A flat wheel arm, 3 mm thick, needs a hub so that it can swing on a fixed bronze bush. Twelve arms carry a small tracked robot, and we build 500 robots a year.

Distances are from the hull's side wall, outward. The bush has a flange up to 1.0 mm, then a journal of 5.94 mm diameter up to a washer at 9.3 mm. The arm's inner face must stand 4.15 mm out with the hub in the middle of its float. Its hole is 8.00 mm, and arm and hub must never shift on each other.

The wheel sits 26.5 mm out and can carry 72 N, so the hub is tilted hard on its journal while it swings through 37 degrees. It is greased once, at assembly.

The wheel's overhang decides the length: the longer the hub, the smaller the forces at its ends. Between flange and washer there are 8.3 mm, so I make it 8 and leave 0.3 mm of float.

A collar 3 mm long puts the arm's face where it is wanted. I start from hexagon bar of free-cutting steel, 10 mm across flats, so the bar itself forms the collar and only the spigot is turned. The spigot is 8.03 mm, a press fit of 0.03 in the arm's hole, and stands 2 mm beyond the arm.

The bore is reamed to 6 mm in the same chucking, so it runs true with the seat. That gives 0.06 mm of play on the journal. Pressing can close the bore by no more than about 0.03, so it still turns. A 0.3 mm chamfer leads the spigot into the arm, and another at the collar's end leads the bore over the bush. Zinc plating keeps off rust.

The part in CadQuery (millimetres):

```python
"""Arm hub. z = 0 is the collar's free end, 1.15 mm out from the hull's wall in the middle of the float; z points outward."""

import math

import cadquery as cq

EDGE = 0.3  # chamfer on small turned pieces
ARM_HUB_AF, ARM_HUB_COLLAR = 10, 3  # its hexagon, between arm and wall
ARM_HUB_D, ARM_HUB_L, ARM_HUB_PRESS = 8, 8, 0.03  # greased; friction takes a sixth of the wheel's moment
BUSH_D = 6

hub = (
    cq.Workplane("XY")
    .polygon(6, ARM_HUB_AF / math.cos(math.pi / 6))
    .extrude(ARM_HUB_COLLAR)
    .faces(">Z")
    .workplane()
    .circle((ARM_HUB_D + ARM_HUB_PRESS) / 2)
    .extrude(ARM_HUB_L - ARM_HUB_COLLAR)
)
hub = hub.faces(">Z").edges().chamfer(EDGE)
hub = hub.faces(">Z").workplane().hole(BUSH_D)
hub = hub.faces("<Z").edges("%CIRCLE").chamfer(EDGE)

result = hub
```
